Please design the push button of a slide-in drone battery. A finger presses it from outside and it works a small switch on the circuit board inside.

Take the outer face of the battery's end wall as datum, on the button's axis. The wall is 1 mm thick and has a 6 mm round hole. The switch's plunger starts 3.5 mm behind the datum, on the axis. The board's edge is 3.8 mm behind the datum and 4 mm below the axis, and the button must stay clear of it.

The button has to return by itself, must not rattle, and must not hold the switch down when untouched. It should be easy to find by touch but hard to press by accident in a bag. Dust should stay out. Outdoor temperatures; 20,000 a year.

One soft piece can be button, spring and dust seal together, so I mould it in TPU. The cap fills the 6 mm hole and stands 0.6 mm proud: enough to feel, too little to catch.

Its top is a skin 0.5 mm thick. A stem in the middle, tapering from 1.9 to 1.6 mm, reaches back 3.2 mm and so ends 0.3 mm short of the plunger. The free ring of skin between stem and skirt is 1.4 mm wide. It bends under the finger and brings the stem back.

The skirt, about 0.6 mm thick, leads to a flange 8 mm across and 1 mm thick that lies against the inside of the wall, where it is bonded. The flange ends 2 mm behind the datum, well short of the board. The button cannot be pulled out from outside. The mould parts in the flange, so nothing is undercut.

The part in FreeCAD (millimetres):

```python
"""Power button. z points out of the battery. The stem hangs on a membrane, 0.3 off the switch."""

import FreeCAD as App
import Part
from FreeCAD import Vector

BUTTON_D = 6


def turned(points):
    """A body of revolution about z from (radius, z) corners."""
    corners = [Vector(r, 0, z) for r, z in points]
    profile = Part.Face(Part.makePolygon(corners + corners[:1]))
    return profile.revolve(Vector(0, 0, 0), Vector(0, 0, 1), 360)


rim = BUTTON_D / 2
button = turned([(0, -3.2), (0.8, -3.2), (0.95, 0.1), (rim - 0.65, 0.1), (rim - 0.6, -2), (rim + 1, -2), (rim + 1, -1), (rim, -1), (rim, 0.3), (rim - 0.3, 0.6), (0, 0.6)])

result = button
Part.show(result)
```
